This piece turns a piston's stroke into the closing and opening of two gripper jaws. Heights are from the rod's end, x from its axis.

- Drive: a 16 mm clevis with a slot 9.2 mm wide, its floor at height 3. Push 483 N, pull 362 N, stroke 10 mm; keep about 1 mm for wear.
- A 5 mm pin at height 9 joins it to the clevis. This pin and another at height 23 carry guide shoes and must stay fast.
- Jaws: each has an 8 mm roller in a fork 10 mm wide. Open, the rollers stand at x = ±14, height 28. To close, they must move 4.2 mm outward, on arms of 22 mm whose pivots lie at height 50.
- Both directions are driven. One jaw may stall.
- At assembly the open jaws come down over it from above.
- Width up to 70 mm. Greased, up to 60 °C. 600 a year.

Both jaws must move together and be driven both ways, so I use one flat plate with two slanted slots. The wedge between them spreads the rollers, and the hooks outside draw them back.

The slant is 26°. The 4.2 mm then takes 9.0 mm of stroke. At 20° it would take 11.9, more than the piston has.

A stalled jaw puts 362 / sin 26° = 826 N on one hook. The hook is 3.6 mm thick and 9 mm wide, and bends with roughly 470 MPa. That asks for 42CrMo4, milled and hardened. The pin bores are ground, and chrome protects the flanks.

The slots are 8.2 mm wide. Their mouths run straight up, 8.1 mm wide, so the rollers of open jaws pass in at assembly. R13 lobes carry the metal round the slots' closed ends and bring the width to 57 mm.

At 9 mm thick it has 0.5 mm each side in the jaws' forks. The pins are pressed into bores of 4.98 mm.

The model, in build123d:

```python
"""Cam. It lies flat: Y is the height from the rod's end, Z = 0 the middle of its thickness."""

from math import cos, radians, sin, tan
from build123d import *

LEAD_IN, EDGE_CHAMFER = 0.3, 0.4
PRESS = 0.02  # a pin's bore is ground so much under
RUNNING = 0.05
FREE = 0.2  # between milled faces that must not bind
GRIP_L = 33
STROKE_L = 63
ROD_OUT = 7
SHANK_L = 100
FLANGE_T = 6
BASE_T = 10
PIVOT_X = 14
PIVOT_AT = 57
TAIL_ARM = 22
ROLLER_D = 8
PIN_D = 5
CAM_T, CAM_H, LOBE_X, LOBE_R, CAM_SLANT = 9, 31, 15.4, 13, 26
CAM_SLOT_W, CAM_SLOT_RUN, NOTCH_W, NOTCH_R, CAM_CORNER_R = ROLLER_D + FREE, 11, 20, 3.5, 0.5
CAM_MOUTH_W, HOOK_R = ROLLER_D + 2 * RUNNING, 1.5  # the open jaws' rollers pass straight in
CAM_PIN_SPAN = 14
CLEVIS_FLOOR = 3
CLEVIS_PIN_AT = 9
BASE_Z = SHANK_L + FLANGE_T
GUIDE_Z = BASE_Z + BASE_T
STACK_Z = GUIDE_Z + ROD_OUT
SEAM_Z = STACK_Z + STROKE_L
HEAD_Z = SEAM_Z + GRIP_L
CAM_Z = HEAD_Z + ROD_OUT
PIVOT_Z = HEAD_Z + PIVOT_AT


def pair(span, y=0):
    return [(-span / 2, y), (span / 2, y)]


def polar(centre, radius, angle):
    return (centre[0] + radius * cos(radians(angle)), centre[1] + radius * sin(radians(angle)))


GUIDE_PIN_AT = CLEVIS_PIN_AT + CAM_PIN_SPAN
CAM_PINS = [(0, CLEVIS_PIN_AT), (0, GUIDE_PIN_AT)]
ROLLER_Z = PIVOT_Z - TAIL_ARM
LOBE = (LOBE_X, LOBE_R)
CAM_MOUTH_AT = ROLLER_Z - CAM_Z
CAM_SLOT_END = polar((PIVOT_X, CAM_MOUTH_AT), CAM_SLOT_RUN, CAM_SLANT - 90)
FROM_TOP = (Align.CENTER, Align.CENTER, Align.MAX)
FROM_EDGE = (Align.CENTER, Align.MIN)


def up_slant(point, height=CAM_H):
    """Where a line through a point, along the cam's slant, reaches a height."""
    return (point[0] - (height - point[1]) * tan(radians(CAM_SLANT)), height)


def top(z):
    return Plane.XY.offset(z)


def underside(z=0):
    """A face that looks down."""
    return Plane((0, 0, z), x_dir=(-1, 0, 0), z_dir=(0, 0, -1))


def chamfered_hole(d, depth=None):
    Hole(d / 2, depth)
    Cone(d / 2, d / 2 + LEAD_IN, LEAD_IN, align=FROM_TOP, mode=Mode.SUBTRACT)


def cam_blank():
    shoulder, notch_foot = polar(LOBE, LOBE_R, CAM_SLANT), (NOTCH_W / 2 + CLEVIS_FLOOR, 0)
    with BuildSketch() as blank:
        with BuildLine():
            FilletPolyline((0, CLEVIS_FLOOR), (NOTCH_W / 2, CLEVIS_FLOOR), notch_foot, radius=NOTCH_R)
            Line(notch_foot, (LOBE_X, 0))
            RadiusArc((LOBE_X, 0), shoulder, -LOBE_R)
            Polyline(shoulder, up_slant(shoulder), (0, CAM_H))
            mirror(about=Plane.YZ)
        make_face()
    return blank.sketch


def cam_outline():
    """The wedge in the middle spreads the jaws' tails, the hooks draw them in."""
    with BuildSketch() as outline:
        add(cam_blank())
        for side in (-1, 1):
            mouth, end = ((side * x, y) for x, y in (up_slant(CAM_SLOT_END), CAM_SLOT_END))
            SlotCenterPoint(mouth, end, CAM_SLOT_W, mode=Mode.SUBTRACT)
        with Locations(pair(2 * PIVOT_X, CAM_MOUTH_AT)):
            Rectangle(CAM_MOUTH_W, CAM_H, align=FROM_EDGE, mode=Mode.SUBTRACT)
        fillet(outline.vertices().group_by(Axis.Y)[-2], HOOK_R)
        fillet(outline.vertices().group_by(Axis.Y)[-1].filter_by(lambda v: abs(v.X) > 1), CAM_CORNER_R)
    return outline.sketch


with BuildPart() as cam:
    extrude(cam_outline(), amount=CAM_T / 2, both=True)
    chamfer(cam.edges().group_by(Axis.Z)[0] + cam.edges().group_by(Axis.Z)[-1], EDGE_CHAMFER)
    with Locations(top(CAM_T / 2), underside(-CAM_T / 2)), Locations(CAM_PINS):
        chamfered_hole(PIN_D - PRESS)

result = cam.part
```
